- Carries the servo that rolls a robot's forearm, and closes the grease pocket of its first gear pair.
- Datum: the driven wheel's axis, x = y = 0; casting face z = 0, motor below (mm).
- Casting: M4 threads at (−9, −32), (−4, 27), (35, −16), (35, 11). Two Ø5 dowels, 6 high, at (14, −33) and (15, 25).
- Pocket to close: a 56 × 38 oval centred on the datum, long in x.
- Motor: 60 square, 1.4 kg, axis at (−19.25, 0). Pilot Ø50 × 5, four M4 on Ø70, pinion Ø9.5. Peak torque about 2.5 N·m.
- The gears are module 0.5, so the motor's place matters.
- A sheet guard screws to the front edge, x = 48, by two M4 at y = −49 and 20.
- Dust and mist outside; 2,000 a year.

With module 0.5 teeth, the 19.25 mm centre distance decides the fit. Pilot bore and dowel holes therefore belong in one accurate piece, milled from 6061-T6 bar and painted.

- One dowel enters a reamed hole and places the plate. The other enters a slot that points at the first, so it only sets the angle and can't fight it.
- The plate is 8 thick: a 5.2 mm pilot recess leaves 2.8 mm of floor round the Ø12 pinion hole, and the guard's M4 threads fit into the edge.
- Two of the four fixing screws lie partly under the motor's flange, so all have sunk heads.
- The outline, about 100 × 97, reaches past the pocket all round for liquid gasket, and forward to the guard's plane.

CAD program (CadQuery, mm):

```python
"""J4 motor plate. Here the driven wheel's axis is at x = 93, y = 32, and the casting face at z = 66, with the motor below."""

import math
import cadquery as cq

PITCH = {4: 0.7}
TAP_DRILL = {4: 3.3}
CLEAR = {4: 4.5}
LEAD_IN = 0.5  # chamfer on every seat and spigot
POINT = math.tan(math.radians(90 - 140 / 2))  # cone of the mill's drills
SLIP = 0.03  # clearance of a dowel in its slot, added to the slot's width


def polar(radius, angle, centre=(0, 0)):
    return (centre[0] + radius * math.cos(math.radians(angle)), centre[1] + radius * math.sin(math.radians(angle)))


def bolt_circle(diameter, count, start=0, centre=(0, 0)):
    return [polar(diameter / 2, start + 360 * k / count, centre) for k in range(count)]


def belt_arcs(discs):
    """Start, middle and end of each arc of a belt laid anticlockwise round discs (u, v, r)."""
    normals = []
    for a, b in zip(discs, [*discs[1:], discs[0]]):
        heading = math.atan2(b[1] - a[1], b[0] - a[0])
        normals.append(math.degrees(heading - math.acos((a[2] - b[2]) / math.dist(a[:2], b[:2]))))
    arcs = []
    for disc, first, last in zip(discs, [normals[-1], *normals], normals):
        span = (last - first) % 360
        arcs.append([polar(disc[2], first + span * share, disc) for share in (0, 0.5, 1)])
    return arcs


PILOT_D, BOLT_CIRCLE = 50, 70  # of the roll servo
DOWEL_D = 5
PAIR_TRAVEL = 2

J4_PINION = (93, 32)
NECK_FACE = 66
J4_PLATE_SCREWS = [(84, 0), (89, 59), (128, 16), (128, 43)]
J4_PLATE_DOWELS = [(107, -1), (108, 57)]
MOTOR_PLATE = 8
J4_MOTOR_FACE = NECK_FACE - MOTOR_PLATE
J4_MOTOR = polar(0.5 * (17 + 60) / 2, 180, J4_PINION)  # module 0.5, 17 and 60 teeth
J4_PLATE_FRONT = 141
GUARD_LIP_SCREWS = [(-17, J4_MOTOR_FACE + MOTOR_PLATE / 2), (52, J4_MOTOR_FACE + MOTOR_PLATE / 2)]
PILOT_RECESS, PINION_HOLE = 5.2, 12

J4_PLATE_OUTLINE = [(49, -4, 8), (J4_PLATE_FRONT - 3, -21, 3), (J4_PLATE_FRONT - 14, 59, 14), (55, 59, 14)]

motor_face = cq.Workplane("XY", origin=(0, 0, J4_MOTOR_FACE))
from_below = cq.Workplane(cq.Plane(origin=(0, 0, J4_MOTOR_FACE), xDir=(1, 0, 0), normal=(0, 0, -1)))

# Outline
arcs = belt_arcs(J4_PLATE_OUTLINE)
outline = motor_face.moveTo(*arcs[0][0]).threePointArc(*arcs[0][1:])
for start, middle, end in arcs[1:]:
    outline = outline.lineTo(*start).threePointArc(middle, end)
plate = outline.close().extrude(MOTOR_PLATE)

# Pilot recess and pinion hole
plate = (
    plate.copyWorkplane(motor_face)
    .pushPoints([J4_MOTOR])
    .circle(PILOT_D / 2)
    .cutBlind(PILOT_RECESS)
    .faces("<Z")
    .edges(cq.selectors.RadiusNthSelector(-1))
    .chamfer(LEAD_IN)
)
plate = plate.copyWorkplane(motor_face).pushPoints([J4_MOTOR]).circle(PINION_HOLE / 2).cutThruAll()

# Tapped holes for the motor
plate = (
    plate.copyWorkplane(motor_face)
    .pushPoints(bolt_circle(BOLT_CIRCLE, 4, 45, J4_MOTOR))
    .circle(4 / 2)
    .cutThruAll()
)

# Tapped holes for the guard's lip, drilled two pitches deeper
depth, core = 10, TAP_DRILL[4] / 2
drilled = depth + 2 * PITCH[4]
tap = (
    cq.Workplane("XY")
    .polyline([(0, 0), (0, 2), (-depth, 2), (-depth, core), (-drilled, core), (-drilled - core * POINT, 0)])
    .close()
    .revolve(360, (0, 0), (1, 0))
)
for y, z in GUARD_LIP_SCREWS:
    plate = plate.cut(tap.translate((J4_PLATE_FRONT, y, z)))

# 90 degree countersinks for ISO 10642 heads
plate = (
    plate.copyWorkplane(from_below)
    .pushPoints([(x, -y) for x, y in J4_PLATE_SCREWS])
    .cskHole(CLEAR[4], 2.24 * 4, 90)
)

# A reamed hole places the plate, and a slot that points at the hole clocks it
first, second = J4_PLATE_DOWELS
angle = math.degrees(math.atan2(second[1] - first[1], second[0] - first[0]))
plate = plate.copyWorkplane(motor_face).pushPoints([first]).circle(DOWEL_D / 2).cutThruAll()
plate = (
    plate.copyWorkplane(motor_face)
    .pushPoints([second])
    .slot2D(PAIR_TRAVEL + DOWEL_D + SLIP, DOWEL_D + SLIP, angle)
    .cutThruAll()
)

result = plate
```
